Someone walking behind a field robot reads a small screen at its rear edge. A bracket holds the screen to the rear beam.

- The beam is 40 mm square. Two M6 screws enter its underside on the centreline, 60 mm apart. The origin is midway between them, on the underside.
- The bracket must pass in front of the beam. The beam's rear face stays free.
- Screen: 180 × 112 mm, 0.37 kg, facing rearward and tilted up 15 degrees. The middle of its back is 44 mm forward of the origin and 130 mm up.
- Its back has two M4 threads on the centreline, 14 and 38 mm below the middle.
- Two plugs, 12.4 mm in diameter, stick out of the back 28 mm below the middle, 44 mm to each side.
- A person may push on the screen with 100 N.
- Rain and sun. Yearly quantity: 30.

A single strip of sheet can go under the beam, up in front of it and lean back to the screen's angle. Two bends do it, with no welding. I use 5 mm 5052-H32, which folds without cracking at an inner radius of 7.5 mm, laser-cut and powder-coated black.

The foot is 84 mm wide, so the two 6.6 mm holes, 60 mm apart, keep 12 mm to each edge. Above the beam's mid-height the sheet tapers to a 32 mm neck. At full width it would run into the two plugs behind the screen; the neck clears each by about 22 mm.

The neck is also the weakest place. A push of 100 N at the screen's top edge acts about 140 mm above its lower end and bends it by 14 N m, which gives 105 MPa, a little over half the yield.

The upper leg leans 15 degrees and has two 4.5 mm holes, 24 mm apart, for the screen's screws.

The part in FreeCAD (millimetres):

```python
"""Monitor stand. Its own origin lies under the rear beam, between its two screws."""

import math
import FreeCAD as App
import Part
from FreeCAD import Vector

SIDES = (-1, 1)  # left, right
CLEAR = {3: 3.4, 4: 4.5, 5: 5.5, 6: 6.6, 8: 9, 10: 11}  # clearance holes, ISO 273 medium
DECK_Z = 750
BEAM = 40
UNDER_Z = DECK_Z - BEAM
SPLICE_X = (25, 85)
HEAVY_SHEET = 5
STAND_BEND = (HEAVY_SHEET, 7.5)
TAB_EDGE = 14
MONITOR_TILT = 15
STAND_W = 84
STAND_NECK = 32
STAND_NECK_Z = 46
STAND_KNEE_Z = 779
STAND_L = 62
STAND_SCREWS = (24, 48)


def bent_strip(path, width, t, r):
    """Sheet t thick along a path of (y, z) corners on its mid-plane, bent at the inner radius r."""
    points = [Vector(-width / 2, y, z) for y, z in path]
    normals = [Vector(1, 0, 0).cross(b - a).normalize() for a, b in zip(points, points[1:])]
    faces = []
    for side in (-t / 2, t / 2):
        edges = []
        start = points[0] + normals[0] * side
        for corner, n0, n1 in zip(points[1:-1], normals, normals[1:]):
            turn = math.copysign(r + t / 2, n0.cross(n1).x)
            centre = corner + (n0 + n1) * (turn / (1 + n0.dot(n1)))
            a, middle, b = [centre + n * (side - turn) for n in (n0, (n0 + n1).normalize(), n1)]
            edges.append(Part.LineSegment(start, a).toShape())
            edges.append(Part.Arc(a, middle, b).toShape())
            start = b
        edges.append(Part.LineSegment(start, points[-1] + normals[-1] * side).toShape())
        faces.append(edges)
    first, last = [
        Part.LineSegment(point - n * (t / 2), point + n * (t / 2)).toShape()
        for point, n in ((points[0], normals[0]), (points[-1], normals[-1]))
    ]
    profile = Part.Face(Part.Wire(faces[0] + [last] + faces[1][::-1] + [first]))
    return profile.extrude(Vector(width, 0, 0))


STAND_KNEE = Vector(0, -BEAM / 2 - STAND_BEND[1] - HEAVY_SHEET / 2, STAND_KNEE_Z - UNDER_Z)
STAND_UP = Vector(0, -math.sin(math.radians(MONITOR_TILT)), math.cos(math.radians(MONITOR_TILT)))
STAND_OUT = Vector(0, STAND_UP.z, -STAND_UP.y)  # toward the operator, who walks behind

t, tip = HEAVY_SHEET, STAND_KNEE + STAND_UP * STAND_L
strip = bent_strip([(TAB_EDGE, -t / 2), (STAND_KNEE.y, -t / 2), (STAND_KNEE.y, STAND_KNEE.z), (tip.y, tip.z)], STAND_W, *STAND_BEND)

half = [(STAND_W / 2, -t), (STAND_W / 2, BEAM / 2), (STAND_NECK / 2, STAND_NECK_Z), (STAND_NECK / 2, tip.z + t)]
outline = [Vector(x, -STAND_W, z) for x, z in half + [(-x, z) for x, z in half[::-1]]]
front = Part.Face(Part.makePolygon(outline + outline[:1])).extrude(Vector(0, 2 * STAND_W, 0))

holes = [
    Part.makeCylinder(CLEAR[6] / 2, t + 2, Vector(s * (SPLICE_X[1] - SPLICE_X[0]) / 2, 0, -t - 1))
    for s in SIDES
]
holes += [
    Part.makeCylinder(CLEAR[4] / 2, t + 2, STAND_KNEE + STAND_UP * h - STAND_OUT * (t / 2 + 1), STAND_OUT)
    for h in STAND_SCREWS
]

result = strip.common(front).cut(holes).removeSplitter()
Part.show(result)
```
